- End stop for the drilling head that rolls along a radial arm, one at each end of its travel.
- It sits on a flat wall of the cast-iron arm, at least 100 mm high and 22 mm thick. Heights count from its face.
- The head's back passes at 10 mm; its flat side wall, from there outward, meets the stop.
- A rubber pad, 10 mm thick, 52 mm high and 25 mm deep, is bonded on to take the blow. At the arm's free end the pad's face lies 35 mm inside the end.
- Load: a head of about 280 kg at 0.25 m/s, two handwheel turns a second, has 9 J. Stopped in 5 mm, it pushes with a peak of 3.5 kN.
- The stop must come off, so that the head can slide on and off the arm.
- Chips, coolant. 600 a year, two per machine.

Rubber alone would tear or fold under the head's side wall, so a solid block backs the pad over its whole face. The block is 52 mm high and stands 25 mm out of the arm, which gives the head 15 mm to meet. It is 25 mm long: with the pad it fills the 35 mm to the arm's end.

The push acts about 17.5 mm above the seat and tries to tip the block over its rear edge, 12.5 mm behind the screws: 3.5 kN x 17.5 / 12.5 = 4.9 kN, or 2.5 kN for each of two M10 screws. They reach 16 mm into the arm's wall. Their heads lie in counterbores 11 mm deep, and 14 mm of steel remain beneath.

S235 is strong enough, and I mill the block from solid in two set-ups and blacken it. Two of its upright edges, on the side away from the pad, are rounded to 7 mm.

The model, in FreeCAD:

```python
"""Stop block."""

import FreeCAD as App
import Part
from FreeCAD import Vector

CLEAR = {3: 3.4, 4: 4.5, 5: 5.5, 6: 6.6, 8: 9, 10: 11, 12: 13.5, 16: 17.5, 20: 22, 24: 25}
COUNTERBORE = {4: 8, 5: 10, 6: 11, 8: 15, 10: 18, 12: 20, 16: 26, 20: 33}
BUFFER_W = 35
BUFFER_H = 52
BUFFER_T = 25
BUFFER_R, BUFFER_PAD, BUFFER_SINK = 7, 10, 11  # a steel block stops the head, through a pad of rubber
BUFFER_SCREWS = (10, 30, [Vector(-BUFFER_PAD / 2, y, BUFFER_T - BUFFER_SINK) for y in (-13, 13)])


def boss(d, z0, z1, place):
    """A cylinder from z0 to z1 of the place."""
    return Part.makeCylinder(d / 2, z1 - z0, place + Vector(0, 0, z0))


def drilled(shape, screws, sunk=0):
    """Clearance holes for the screws, with counterbores where their heads are sunk."""
    d, length, places = screws
    for place in places:
        shape = shape.cut(boss(CLEAR[d], -length, 0, place))
        if sunk:
            shape = shape.cut(boss(COUNTERBORE[d], 0, sunk, place))
    return shape


part = Part.makeBox(BUFFER_W - BUFFER_PAD, BUFFER_H, BUFFER_T, Vector(-BUFFER_W / 2, -BUFFER_H / 2, 0))
edges = [
    e for e in part.Edges
    if abs(e.CenterOfMass.x + BUFFER_W / 2) < 1e-6 and abs(e.CenterOfMass.z - BUFFER_T / 2) < 1e-6
]
part = part.makeFillet(BUFFER_R, edges)
part = drilled(part, BUFFER_SCREWS, sunk=BUFFER_SINK)

result = part
Part.show(result)
```
